A small drain valve at the bottom of an air filter's bowl needs a soft ring that keeps up to 16 bar (24 bar at proof) from leaking past a flat brass seat. The ring lies in a brass cup of Ø7.4, 1.4 mm deep, round a Ø4.8 rod; the cup is pressed upward until its rim meets the seat, whose throat is Ø5.6, with the pressure inside the ring and open air outside. It opens and shuts in water carrying rust and compressor oil, at 0 to 45 °C, and 20,000 are needed a year.

The seat is flat and the cup's rim stops the travel, so the ring's own height sets how hard it seals. It is moulded in NBR, which stands compressor oil, and bonded into the cup so that the outflow can't pull it out.

The base fills the cup from Ø4.8 to Ø7.4. The cup's wall backs it against the pressure, which pushes outward. From 0.5 mm below the rim the section narrows to a rounded lip that stands 0.25 mm above it. Closing the rim onto the seat squeezes 0.25 mm out of a height of 1.65 mm, or 15%.

The lip's flat crown is about 0.25 mm wide and begins at Ø6.1, outside the throat's Ø5.6 edge, so it meets the flat first and not the corner. A narrow lip needs less force to seal than a flat ring over the whole cup. The sloping flanks leave room for most of the displaced rubber; the rest bulges into the throat.

CAD program (build123d, mm):

```python
"""Drain seal."""

from build123d import *

ROD_D = 4.8
CUP_DEEP = 1.4


def rounded(outline):
    """A face from corners (u, v), or (u, v, corner radius)."""
    with BuildSketch() as section:
        Polygon(*[p[:2] for p in outline], align=None)
        for p in outline:
            if len(p) == 3:
                fillet(section.vertices().sort_by_distance(p[:2])[0], p[2])
    return section.sketch


def revolved(*outline):
    """A body of revolution about z from corners (r, z)."""
    with BuildPart() as body:
        with BuildSketch(Plane.XZ):
            add(rounded(outline))
        revolve()
    return body.part


result = revolved((ROD_D / 2, -CUP_DEEP), (3.7, -CUP_DEEP), (3.7, -0.5), (3.45, 0.25, 0.25), (2.9, 0.25, 0.25), (ROD_D / 2, -0.5))
```
